Solvent vapour in a rotary evaporator condenses on two water-cooled coils, one inside the other. This is the inner one.

Datum: the condenser's upright axis at the height of the lower water port; both ports point the same way.

- The two coils need at least 1,200 cm² together. The outer one gives 890 cm², so this one owes 310 cm² or more.
- Room: inside the outer coil, 44 mm clear.
- Each end joins a branch tube, 9 mm outside and 6.6 mm inside, that arrives level and tangent at a radius of 16 mm. Seen from above, the lower branch ends 28° counter-clockwise of the ports at z = 1.0 mm, the upper one 28° clockwise at z = 238.4 mm.
- Water at 1 bar inside, full vacuum outside.
- Vapour must reach the coil's surface all round, and condensate must drip off.
- The joints must be leak-tight for good, in any solvent.
- 3,000 a year.

Between the two branches I wind 18.8 turns of 9 mm glass tube at a pitch of 12.6 mm. That is 1.91 m of tube and π x 0.9 x 191 = 540 cm², well over the 310 cm² that this coil owes.

The pitch leaves 3.6 mm between turns, so vapour gets round the tube and drops can fall. The coil is 41 mm across outside, 1.5 mm clear of the outer coil all round, and 23 mm stays open up the middle.

Borosilicate glass stands the solvents and fuses to the branches, so no seal sits between water and sample. The tube is wound hot on a mandrel. The centre line's radius of 16 mm is 1.8 tube diameters, which the soft tube takes without folding.

The 1.2 mm wall matches the branches. Water pressure inside and vacuum outside add up to 0.2 MPa: 0.2 x 3.3 / 1.2 = 0.55 MPa, which is little for glass.

CAD program (CadQuery, mm):

```python
"""Inner coil."""

from math import cos, radians, sin
import cadquery as cq

COIL_D = 9
COIL_WALL = 1.2
COIL_PITCH = 12.6
COIL_TURNS = 19
COILS = ((26.5, 17), (16, 28))


def polar(r, angle):
    return r * cos(radians(angle)), r * sin(radians(angle))


def coil_path(r, start):
    turns = COIL_TURNS - start / 180
    step = turns / COIL_TURNS
    edges = []
    for k in range(COIL_TURNS):
        z = (start / 360 + k * step) * COIL_PITCH
        helix = cq.Wire.makeHelix(COIL_PITCH, step * COIL_PITCH, r, cq.Vector(0, 0, z))
        edges += helix.rotate(cq.Vector(0, 0, 0), cq.Vector(0, 0, 1), 90 + start + k * step * 360).Edges()
    return cq.Wire.assembleEdges(edges)


def coil(r, start):
    plane = cq.Plane(
        origin=(*polar(r, 90 + start), start / 360 * COIL_PITCH),
        xDir=(0, 0, 1),
        normal=(*polar(1, 180 + start), 0),
    )
    return (
        cq.Workplane(plane)
        .circle(COIL_D / 2)
        .circle(COIL_D / 2 - COIL_WALL)
        .sweep(coil_path(r, start), isFrenet=True, transition="transformed", clean=False)
    )


result = coil(*COILS[1])
```
